- The load-bearing floor of a truck's folding rider platform.
- Datum: hinge axis; x points out to the platform's free end.
- It lies on two arms, each 12 mm thick, at y ±90, from x = 113 to 480, and is welded to them.
- On top lies a bought safety mat, x 117 to 509, y ±276, with corners of radius 16 at the hinge end and 126 at the free end. A tread covers it.
- Four M5 screws hold mat and tread at x = 173 and 401, y ±190.
- The mat needs a flat, firm base under its whole area.
- Load: a 120 kg rider, who may put all his weight on one foot at the edge.
- Outer limits: x = 560, y ±310.
- 40 a year.

The mat sets the outline. I let the plate stand out 4 mm all round to protect the mat's edge, which makes it 400 × 560 mm with corners of 20 and 130 mm radius.

The thickness comes from a foot at the side. The plate overhangs the arm by 184 mm, and a foot's middle is about 50 mm in from the edge, so the lever is 134 mm. 1,200 N over a 300 mm long strip of 5 mm plate gives 161 N·m / 1,250 mm³ = 129 MPa, and up to about 3.4 mm of sag, as the plate also bends between the arms. S235 carries that, and 5 mm stays light enough to fold by hand.

It is a flat laser blank. Four M5 threads are tapped straight into the 5 mm, so no nuts hang underneath. The top stays unbroken otherwise, because the mat needs even support.

CAD program (build123d, mm):

```python
"""Platform plate. x and y start at the hinge axis; z = 0 is the plate's underside, 24 above that axis."""

import math
from build123d import *

Z = Vector(0, 0, 1)
CUT = Mode.SUBTRACT
SIDES = (-1, 1)  # near, far
HINGE_X = 967
PLATFORM_X = (1080, 1480)
PLATFORM_Y = 280
STUD_PITCH = 38


def plan(z):
    """Sketch plane at height z: points are (x, y), and it extrudes upward."""
    return Plane.XY.offset(z)


def outline(points):
    """A closed sketch through corners (u, v) or (u, v, radius)."""
    corners, path = [Vector(p[0], p[1]) for p in points], []
    for k, (corner, p) in enumerate(zip(corners, points)):
        if len(p) < 3 or not p[2]:
            path.append((corner,))
            continue
        a, b = (corners[k - 1] - corner).normalized(), (corners[(k + 1) % len(corners)] - corner).normalized()
        half = math.radians(a.get_angle(b)) / 2
        path.append((corner + a * (p[2] / math.tan(half)), corner + (a + b).normalized() * (p[2] / math.sin(half) - p[2]), corner + b * (p[2] / math.tan(half))))
    edges = []
    for here, after in zip(path, path[1:] + path[:1]):
        edges += [Edge.make_three_point_arc(*here)] if len(here) > 1 else []
        edges += [Edge.make_line(here[-1], after[0])] if (after[0] - here[-1]).length > 1e-6 else []
    return Face(Wire(edges))


def slab(plane, points, depth, mode=Mode.ADD):
    """Extrudes a sketch along its plane's normal."""
    extrude(plane * outline(points), depth, dir=plane.z_dir, mode=mode)


def pegs(points, along, d, length, mode=Mode.ADD):
    with Locations(*[Plane(p, z_dir=along) for p in points]):
        Cylinder(d / 2, length, align=(Align.CENTER, Align.CENTER, Align.MIN), mode=mode)


def holes(points, along, d, depth):
    pegs(points, along, d, depth, CUT)


def mirrored(half):
    """An outline that is symmetric about v = 0, from its corners on one side."""
    return half + [(p[0], -p[1], *p[2:]) for p in half[::-1]]


def around(centre, offsets):
    return [(centre[0] + u, centre[1] + v, centre[2]) for u, v in offsets]


PLATFORM_S = (PLATFORM_X[0] - HINGE_X, PLATFORM_X[1] - HINGE_X)
PLATFORM_R = 130
TREAD_SCREWS = [(PLATFORM_S[0] + 22 + STUD_PITCH * i, s * STUD_PITCH * 5) for i in (1, 7) for s in SIDES]


def platform_outline(inset):
    return mirrored([(PLATFORM_S[0] + inset, PLATFORM_Y - inset, 20 - inset), (PLATFORM_S[1] - inset, PLATFORM_Y - inset, PLATFORM_R - inset)])


with BuildPart() as p:
    slab(plan(0), platform_outline(0), 5)
    holes(around((0, 0, 0), TREAD_SCREWS), Z, 5, 5)

result = p.part
```
